- Job: collect the return current of two diodes inside a resin-moulded rectifier and pass it to the negative lead.
- Datum: x from the middle of the rectifier, y up from its underside, z forward from a plane 1.0 mm in front of the heat sink. Stay in front of z 0.
- Lead: 1.25 mm wire running down at x −7.62, z 3.7. Its flat 2.2 mm head has its underside at y 1.8. It is laid in from the front and pulled with 23 N.
- Two clip feet, 1.2 mm in x by 2.2 mm in y, are soldered to the front at x −9.5, y 6.3 and 12.7.
- Copper at up to 1000 V starts at x −7.7 above y 4.0, and at x −5.1 below that. Keep 0.7 mm away.
- Resin surfaces: x −11.6, y 0 and 17.3, z 5.8. Keep 0.9 mm inside.
- Current: 11 A rms.
- 2,000,000 a year.

Two clip feet stand in a column at the far left and the lead sits further in, so the plate is an L: an upright bar with a wider foot.

The bar is 2.0 mm wide in 0.6 mm copper. That is 1.2 mm², or 9 A/mm² at 11 A. It leaves 0.4 mm beside each clip foot and 0.8 mm to the live copper on its right.

The lead's axis is 3.7 mm forward of the plate's back, so the lower edge folds forward into a flange 4.6 mm wide, with a 0.5 mm inside radius. An open fork, 1.5 mm wide, takes the wire from the front with 0.125 mm a side, and the 2.2 mm head cannot pull through it. The prongs run 0.9 mm past the axis.

A progressive die cuts the outline and fork, then folds the flange. Corners are rounded 0.4 mm.

CAD program (build123d, mm):

```python
"""Minus plate."""

from build123d import *

HEIGHT = 17.3
THICK = 6.8
FRONT = 2.1  # lead row to the marked face, 1.7 to 2.3 on the KBU outline
BACK = THICK - FRONT  # lead row to the face that sits on the heat sink
WALL = 1.2  # resin above and below the plate
BACK_WALL = 1  # resin between the plates and the heat sink, which most of the heat crosses
PITCH = 5.08
LEAD_X = [(i - 1.5) * PITCH for i in range(4)]
PLATE_T, PLATE_BEND_R, CORNER_R = 0.6, 0.5, 0.4
GAP, BAR = 0.8, 2  # resin between two plates; narrowest copper
FORK_W, PRONG = 1.5, 0.9  # the prongs stand this far past the lead's axis
FORK_Z = BACK - BACK_WALL
FLANGE_Z = FORK_Z + PRONG
SEAT_Y = WALL + PLATE_T  # where a lead's head bears
ROOT_Y = SEAT_Y + PLATE_BEND_R  # where a flange's bend starts
TOP_Y = HEIGHT - WALL
OUTER_X = 10.5
CLEAR_X = 3.1
STEM_X = CLEAR_X + BAR
INNER_X = STEM_X + GAP  # inner edge of the outer flanges
PAD_A_LOW = 4
MINUS_OUTLINE = [
    (-INNER_X, ROOT_Y), (-INNER_X, PAD_A_LOW - GAP), (BAR - OUTER_X, PAD_A_LOW - GAP),
    (BAR - OUTER_X, TOP_Y), (-OUTER_X, TOP_Y), (-OUTER_X, ROOT_Y)]
outline = MINUS_OUTLINE
lead_x = LEAD_X[0]

(right, _), (left, _) = outline[0], outline[-1]
with BuildPart() as part:
    with BuildSketch() as flat:
        Polygon(*[corner[:2] for corner in outline], align=None)
        for x, y, *radius in outline[1:-1]:
            fillet(flat.vertices().sort_by_distance((x, y, 0))[0], radius[0] if radius else CORNER_R)
    extrude(amount=PLATE_T)
    with BuildSketch(Plane.YZ.offset(left)):
        with BuildLine():
            middle = SEAT_Y - PLATE_T / 2
            FilletPolyline((ROOT_Y + PLATE_T / 2, PLATE_T / 2), (middle, PLATE_T / 2), (middle, FLANGE_Z),
                           radius=PLATE_BEND_R + PLATE_T / 2)
        trace(line_width=PLATE_T)
    extrude(amount=right - left, dir=(1, 0, 0))
    with BuildSketch(Plane.XZ.offset(-SEAT_Y)):
        with Locations((lead_x, FLANGE_Z)):
            SlotCenterToCenter(2 * PRONG, FORK_W, rotation=90)
    extrude(amount=PLATE_T, mode=Mode.SUBTRACT)
    fillet(part.edges().filter_by(Axis.Y).group_by(Axis.Z)[-1], CORNER_R)

result = part.part
```
